Between the two barrels of a spraying head, a thin upright bulkhead on a flat stainless base plate needs bracing from the front, by a piece that also closes the gap neatly, since it faces the public. Measured from the bulkhead's front face, the base plate runs to a blunt V with its point 123 mm ahead, and its edges fall back 0.8 mm for each mm outward; the barrels' flanges leave 82 mm free on each side of the centreline, and the barrels' axes lie 82 mm above the plate. A barrel may be pressed down with 200 N at 140 mm ahead of the bulkhead; the piece gets wet with disinfectant, and ten are needed a year. A flat 1 mm lid, made separately, is welded over its top.

A hollow V of sheet braces the bulkhead and covers the gap in one piece. It is 1 mm 304, laser-cut as a strip, folded three times and welded to base and bulkhead.

Its two side walls run straight forward from the bulkhead, 152 mm apart outside, which leaves 6 mm to each barrel flange. The front then follows the base plate's V with its apex at 116 mm, so a narrow ledge stays free for the weld.

The walls are 113 mm high and so reach above the barrels' axes. The load makes 200 x 0.14 = 28 N m. Even if one wall took it all, its edge would see 28,000/(113² x 1/6) = 13 MPa, so 1 mm is enough. The two side folds are made first and the sharper one at the apex last.

The model, in CadQuery:

```python
"""Nose. It stands on the base plate at z = 0 and points toward -y; the bulkhead's front face is at y = -95."""

import cadquery as cq

BULKHEAD_Y = -95
PROW_RAKE = 0.8  # the base plate's edges and the nose fall back so much for each mm outward
HOOD_T = 1
NOSE_Y, NOSE_HALF, NOSE_H = -212, 76, 113

NOSE_HALF_LINE = [(0, NOSE_Y), (NOSE_HALF, NOSE_Y + PROW_RAKE * NOSE_HALF), (NOSE_HALF, BULKHEAD_Y)]

result = (
    cq.Workplane("XY")
    .polyline([(-x, y) for x, y in NOSE_HALF_LINE[:0:-1]] + NOSE_HALF_LINE)
    .close()
    .extrude(NOSE_H)
    # bent to an inside radius of one thickness
    .edges("|Z and (not >Y)")
    .fillet(2 * HOOD_T)
    # open at the top, the bottom and the bulkhead
    .faces("|Z or >Y")
    .shell(-HOOD_T)
)
```
